Design the pinion that steers the drive wheel of a 3.1 t driverless carrier. It sits on a reducer shaft 25 mm in diameter and 29.5 mm long from its shoulder, with a parallel key 8 × 7 × 25, and an end washer and screw clamp it there. It meshes with a spur wheel of module 3, 112 teeth and 27 mm face width, whose teeth begin 2 mm beyond that shoulder, at a centre distance of 196.5 mm. The wheel needs 450 N m, and 900 N m at peak, in slow swings of up to 90° either way, brush-greased inside a sheet case. Forty are needed a year.

The centre distance leaves 2 × 196.5 / 3 − 112 = 19 teeth, enough to avoid undercut at 20°.

At peak the teeth pass 900 / 0.168 = 5.4 kN. Over 27 mm of contact that is about 210 MPa at the root, too much for plain mild steel but comfortable for 42CrMo4. The swings are slow and few, so the teeth are left unhardened and need no grinding.

The pinion is 31 wide. That covers the wheel with 2 to spare at each side, so small height errors cost no contact. It also stands 1.5 beyond the shaft's end, so that the washer clamps the pinion and not the shaft.

It is turned, hobbed, and broached for the key. Between keyway and tooth root more than 8 mm of steel remains, so no separate boss is needed.

The part in CadQuery (millimetres):

```python
"""Steering pinion."""

import math
import cadquery as cq

LEAD_IN = 0.5  # chamfer on turned edges and bores
KEY_8 = (8, 7, 4)
KEY_ROOM = 0.3  # over a key's back, in the hub
BACKLASH = 0.2


def polar(radius, angle):
    return radius * math.cos(math.radians(angle)), radius * math.sin(math.radians(angle))


STEER_MODULE = 3
STEER_PINION_TEETH = 19
STEER_PINION_W = 31
OUTPUT_D = 25


def tip_d(module, teeth):
    return module * (teeth + 2)


def hub_keyway(key, bore, wide):
    depth = bore / 2 + key[1] - key[2] + KEY_ROOM
    return cq.Workplane("XY").box(depth, key[0], wide, centered=(False, True, False))


def tooth_gaps(module, teeth, wide):
    """The gaps of a 20 degree involute spur gear with a tooth on +x."""
    pitch, pressure = module * teeth / 2, math.radians(20)
    base, root, beyond = pitch * math.cos(pressure), pitch - 1.25 * module, pitch + 1.4 * module

    def half_gap(r):
        roll = math.acos(min(base / r, 1))
        return math.degrees((math.pi * module / 2 + BACKLASH) / (2 * pitch) + math.tan(roll) - roll - math.tan(pressure) + pressure)

    radii = [base + (beyond - base) * (k / 4) ** 1.5 for k in range(5)]
    lower = [polar(r, -half_gap(r)) for r in radii]
    upper = [polar(r, half_gap(r)) for r in reversed(radii)]
    gap = (
        cq.Workplane("XY")
        .moveTo(*polar(root, -half_gap(base)))
        .lineTo(*lower[0])
        .spline(lower[1:], includeCurrent=True)
        .lineTo(*upper[0])
        .spline(upper[1:], includeCurrent=True)
        .lineTo(*polar(root, half_gap(base)))
        .close()
        .extrude(wide)
        # the hob's tip radius shows on a small pinion
        .edges("|Z")
        .edges("<X")
        .fillet(0.5 * module)
        .val()
    )
    return (
        cq.Workplane("XY")
        .polarArray(0, 180 / teeth, 360, teeth)
        .eachpoint(lambda loc: gap.moved(loc))
    )


module = STEER_MODULE
teeth = STEER_PINION_TEETH
wide = STEER_PINION_W
key = KEY_8

gear = (
    cq.Workplane("XY")
    .circle(tip_d(module, teeth) / 2)
    .circle(OUTPUT_D / 2)
    .extrude(wide)
    .edges("%CIRCLE")
    .chamfer(LEAD_IN)
    .cut(tooth_gaps(module, teeth, wide))
    .cut(hub_keyway(key, OUTPUT_D, wide))
)

result = gear
```
